We need the baseboard for a hand mitre saw. It carries the saw's cast table and gives the user something to clamp to a bench.

Take the middle of the fence face as datum. The table's feet cover 266 mm to each side, 93 mm forward and 22 mm back. Four M5 x 20 pan-head screws come up from below into the feet, at 258.5 mm to each side, 85.5 mm forward and 14.5 mm back. Each has a washer 10 mm across and 1 mm thick; the head is 3.7 mm high. At least 8 mm of screw must enter the foot, whose thread is 12 mm deep.

Clamps need 25 mm of bare edge all round. The underside must lie flat on the bench. Users press down with 200 N. The workshop is dry, the price is low, and we build 20,000 a year.

The board has to be flat, cheap and larger than the feet, so I use MDF faced with oak-pattern foil, routed and drilled.

At 600 x 175 mm, set 37 mm forward of the datum, it leaves 34 mm bare at the ends, 31 mm in front and 28 mm behind. The corners have a 6 mm radius, and a 1 mm chamfer eases the upper edge.

Thickness follows from the screws. Counterbores 12 mm wide and 5.5 mm deep take the 4.7 mm of head and washer, so nothing touches the bench. In a 15 mm board that leaves 9.5 mm of MDF under each washer. The screw then reaches 9.5 mm into the foot, inside its 12 mm thread. The 5.5 mm holes give the screws a little room for drilling error.

The model, in CadQuery:

```python
"""Board."""

import math
import cadquery as cq

BOARD_L, BOARD_W, BOARD_T, BOARD_Y, BOARD_CORNER, BOARD_EDGE = 600, 175, 15, -37, 6, 1
BOARD_HOLE, BOARD_CBORE, BOARD_CBORE_DEPTH = 5.5, 12, 5.5
TABLE_L, TABLE_D, TABLE_H, SPLAY = 500, 77, 92, 10
LAND_H = 1.5
FENCE_T = 6
PAD_INSET = 7.5
SPREAD = (TABLE_H - LAND_H) * math.tan(math.radians(SPLAY))
FEET = [(side * (TABLE_L / 2 + SPREAD - PAD_INSET), y) for side in (-1, 1) for y in (-TABLE_D - SPREAD + PAD_INSET, FENCE_T + SPREAD - PAD_INSET)]

result = (
    cq.Workplane("XY")
    .center(0, BOARD_Y)
    .rect(BOARD_L, BOARD_W)
    .extrude(BOARD_T)
    .edges("|Z")
    .fillet(BOARD_CORNER)
    .faces(">Z")
    .edges()
    .chamfer(BOARD_EDGE)
)
holes = cq.Workplane("XY").pushPoints(FEET).circle(BOARD_HOLE / 2).extrude(BOARD_T)
cbores = cq.Workplane("XY").pushPoints(FEET).circle(BOARD_CBORE / 2).extrude(BOARD_CBORE_DEPTH)
result = result.cut(holes).cut(cbores)
```
